- Protects a quadcopter's nose in landings and carries the control antenna in front of it.
- Datum: x forward, y left, z up from the ground.
- Nose plate: from z = 5.5 to 8, 34 mm wide, front edge at x = 81 at the sides and 83.5 in the middle.
- Fastening points: two M3 x 10 screws from below at (76.3, ±13.3). They enter threads above the plate at z = 8, which are 6.3 mm deep.
- Antenna: a T. Its soft hub, 4.6 mm thick, lies across the nose at x = 93, z = 5.5, and is free for holding to 11.3 mm either side. Its neck, 3 to 3.6 mm wide and 2.8 mm thick, runs back and up at 33 degrees and ends 10.5 mm from the middle of the hub. It must neither turn nor slide, and must come out without tools.
- Landings: up to 8 degrees nose down, with 8.3 N of aircraft weight, on grass or gravel. The antenna's holders must not touch first.
- 400 a year.

Clips, fork and skid in one piece point to powder printing, which needs no supports. PA12 is tough and lets the clips spring.

A 2.5 mm floor lies under the plate. With it, the M3 x 10 screws still reach 5 mm into their threads. The holes are 3.8 mm wide to allow for print scatter. In front a wall about 2 mm thick in the middle, and 1.2 mm at its outer ends, covers the plate's edge with 0.3 mm of play, so a knock meets nylon first.

Two clips at y = ±9.2 hold the antenna. Their 4.2 mm bores squeeze the 4.6 mm hub, and their 3.4 mm mouths open forward and down, in line with the neck, so the antenna pushes in along it. Between them a fork with a 2.8 mm slot pinches the neck and stops it turning or sliding.

Underneath, a skid 12 mm wide reaches down to z = 0.4. The clips are cut off flat at z = 2.2. The skid therefore touches first up to 10 degrees nose down.

The part in CadQuery (millimetres):

```python
"""Nose bumper."""

import math
import cadquery as cq

PLATE_T = 2.5
ARM_Z = 8                                   # top of the nose plate
BELLY_Z = ARM_Z - PLATE_T                   # underside of the nose plate
M3_CLEAR = 3.2
BELLY = [(-19, 0, 10), (-23.5, 14, 6), (-26, 23, 5), (-18.5, 29, 5), (2.7, 17.2, 3), (14.5, 33, 5), (23.5, 31.3, 5), (30, 21, 22), (43, 16, 25), (57, 16, 8), (61, 17.2, 6), (81, 17.2, 3), (83.6, 0, 10)]
CHEEK_IN = 11
CHEEK_OUT = 15.6
CHEEK_Y = (CHEEK_IN + CHEEK_OUT) / 2
CHEEK_FOOT_SCREWS = (66, 76.3)
BUMPER_T, BUMPER_PLAY = 2.5, 0.3
AERIAL_AT = (93, 5.5)
NECK_ANGLE = 33
NECK_L = 10.5
NECK_T = 2.8
CLIP_Y, CLIP_W, CLIP_D, CLIP_FLOOR = 9.2, 3.8, 7.8, 2.2
CLIP_BORE, CLIP_MOUTH = 4.2, 3.4            # both squeeze the antenna's soft hub
BUMPER_FRONT = 86
BUMPER = [(72.3, 14.6, 3), (78, 17.5, 4), (81.5, 17.5, 3), (86.6, CLIP_Y + CLIP_W / 2, 4), (90.5, CLIP_Y + CLIP_W / 2, 0), (90.5, CLIP_Y - CLIP_W / 2, 0), (BUMPER_FRONT, CLIP_Y - CLIP_W / 2, 2.5)]
FORK_L, FORK_W, FORK_TOP, FORK_SLOT = 1.9, 5.2, 10.6, 2.8      # it pinches the antenna's neck, which can then neither turn nor slide
NOSE_SKID, NOSE_SKID_W = [(73, BELLY_Z - BUMPER_T), (75.5, 0.4), (BUMPER_FRONT - 0.5, 0.4), (BUMPER_FRONT, BELLY_Z - BUMPER_T)], 12      # it lands before the clips, to 10 degrees nose down


def outline(height, corners):
    """A closed outline through (x, y, radius) corners, each rounded by its own radius."""
    ends = []
    for before, here, after in zip(corners[-1:] + corners[:-1], corners, corners[1:] + corners[:1]):
        p, r = cq.Vector(*here[:2]), here[2]
        a, b = (cq.Vector(*before[:2]) - p).normalized(), (cq.Vector(*after[:2]) - p).normalized()
        half = a.getAngle(b) / 2
        ends.append((p + a * (r / math.tan(half)), p + (a + b).normalized() * (r / math.sin(half) - r), p + b * (r / math.tan(half))) if r else (p, p, p))
    last = ends[-1][2]
    wire = cq.Workplane("XY", origin=(0, 0, height)).moveTo(last.x, last.y)
    for start, middle, end in ends:
        wire = wire.lineTo(start.x, start.y)
        if (end - start).Length > 1e-6:
            wire = wire.threePointArc((middle.x, middle.y), (end.x, end.y))
    return wire.close()


def flipped(corners):
    return [(x, -y, *rest) for x, y, *rest in corners]


def whole(height, half):
    """The full outline from its left half."""
    return outline(height, half + [c for c in flipped(half)[::-1] if c[1]])


def pairs(*points):
    return [*points, *flipped(points)]


CHEEK_SCREWS = [pairs((x, CHEEK_Y)) for x in CHEEK_FOOT_SCREWS]

x, z = AERIAL_AT
bumper = (
    whole(BELLY_Z - BUMPER_T, BUMPER).extrude(BUMPER_T + PLATE_T - 0.5)
    .cut(whole(BELLY_Z, BELLY).offset2D(BUMPER_PLAY).extrude(PLATE_T))
    .cut(cq.Workplane("XY", origin=(70, 0, BELLY_Z)).rect(22.5, 40).extrude(PLATE_T))
    .union(cq.Workplane("XZ").polyline(NOSE_SKID).close().extrude(NOSE_SKID_W / 2, both=True))
)

neck = math.radians(NECK_ANGLE)
clip = (
    cq.Sketch()
    .regularPolygon(CLIP_D / 2 / math.cos(math.pi / 8), 8, 22.5)
    .circle(CLIP_BORE / 2, mode="s")
    .push([(CLIP_D / 2 * math.cos(neck), -CLIP_D / 2 * math.sin(neck))])
    .rect(CLIP_D, CLIP_MOUTH, angle=-NECK_ANGLE, mode="s")
    .reset()
    .push([(0, -z)])
    .rect(CLIP_D, 2 * CLIP_FLOOR, mode="s")
    .reset()
)
for y in (CLIP_Y, -CLIP_Y):
    bumper = bumper.union(
        cq.Workplane("XZ", origin=(x, y + CLIP_W / 2, z)).placeSketch(clip).extrude(CLIP_W)
    )

fork = cq.Workplane("XY", origin=(BUMPER_FRONT - FORK_L, 0, BELLY_Z)).box(
    FORK_L, FORK_W, FORK_TOP - BELLY_Z, centered=(False, True, False)
)
# the antenna's neck, from the middle of its hub
slot = (
    cq.Workplane("XY")
    .box(2 * NECK_L, FORK_SLOT, 2 * NECK_T, centered=(False, True, False))
    .translate((-2 * NECK_L, 0, -NECK_T / 2))
    .rotate((0, 0, 0), (0, 1, 0), NECK_ANGLE)
    .translate((x, 0, z))
)
screws = (
    cq.Workplane("XY")
    .pushPoints(CHEEK_SCREWS[1])
    .circle(M3_CLEAR / 2 + BUMPER_PLAY)
    .extrude(FORK_TOP)
)

result = bumper.union(fork).cut(slot).cut(screws)
```
